Carry heat from a ring-shaped driver board into the aluminium flange above it.

- The gap between board and flange is 0.4 mm, set by three metal posts and closed by screws.
- Measured from the wheel's axis, the flange is flat from radius 8.93 to 13.5 mm.
- The posts are 3.4 mm in diameter, at radius 10.7 mm, 120° apart. Each pad lies midway between two of them; the third space is taken by wires.
- At most 2.5 K/W through each pad.
- The board's face carries live copper at up to 27.5 V.
- The pad must stay in place while the board is brought up from below.
- 400,000 a year, two in each wheel.

The pad must conduct heat, insulate, and fill a gap whose faces are never quite parallel. Ceramic-filled silicone sheet of 3 W/m·K does all three. Self-adhesive sheet stays on the flange during assembly, and a steel-rule die cuts it cheaply.

- The sheet is 0.5 mm thick and is squeezed to 0.4 mm, so it touches both faces.
- The outline is an arc from radius 9 to 13.3 mm, which uses nearly the whole flat of the flange.
- It spans 84°. That leaves about 1.6 mm to the post at each end, for placing error and for the rubber that is squeezed out.
- The area is about 70 mm², so the resistance is 0.4 mm / (3 W/m·K × 70 mm²) = 1.9 K/W, under the limit.
- Corners are rounded to 0.8 mm, so that they don't lift when the backing is peeled.

CAD program (FreeCAD, mm):

```python
"""Thermal pad. An arc about the wheel's axis, centred on +X."""

import math
import FreeCAD as App
import Part
from FreeCAD import Vector

PAD_R = (9, 13.3)
PAD_ARC = 84
PAD_T = 0.5  # squeezed to 0.4


def polar(r, angle):
    return Vector(r * math.cos(math.radians(angle)), r * math.sin(math.radians(angle)), 0)


inner = [polar(PAD_R[0], a) for a in (-PAD_ARC / 2, 0, PAD_ARC / 2)]
outer = [polar(PAD_R[1], a) for a in (-PAD_ARC / 2, 0, PAD_ARC / 2)]
flat = Part.Face(Part.Wire([
    Part.LineSegment(inner[0], outer[0]).toShape(),
    Part.Arc(*outer).toShape(),
    Part.LineSegment(outer[2], inner[2]).toShape(),
    Part.Arc(*reversed(inner)).toShape(),
]))
pad = flat.extrude(Vector(0, 0, PAD_T))

corners = [e for e in pad.Edges if e.BoundBox.ZLength > PAD_T / 2]
pad = pad.makeFillet(0.8, corners)

result = pad
Part.show(result)
```
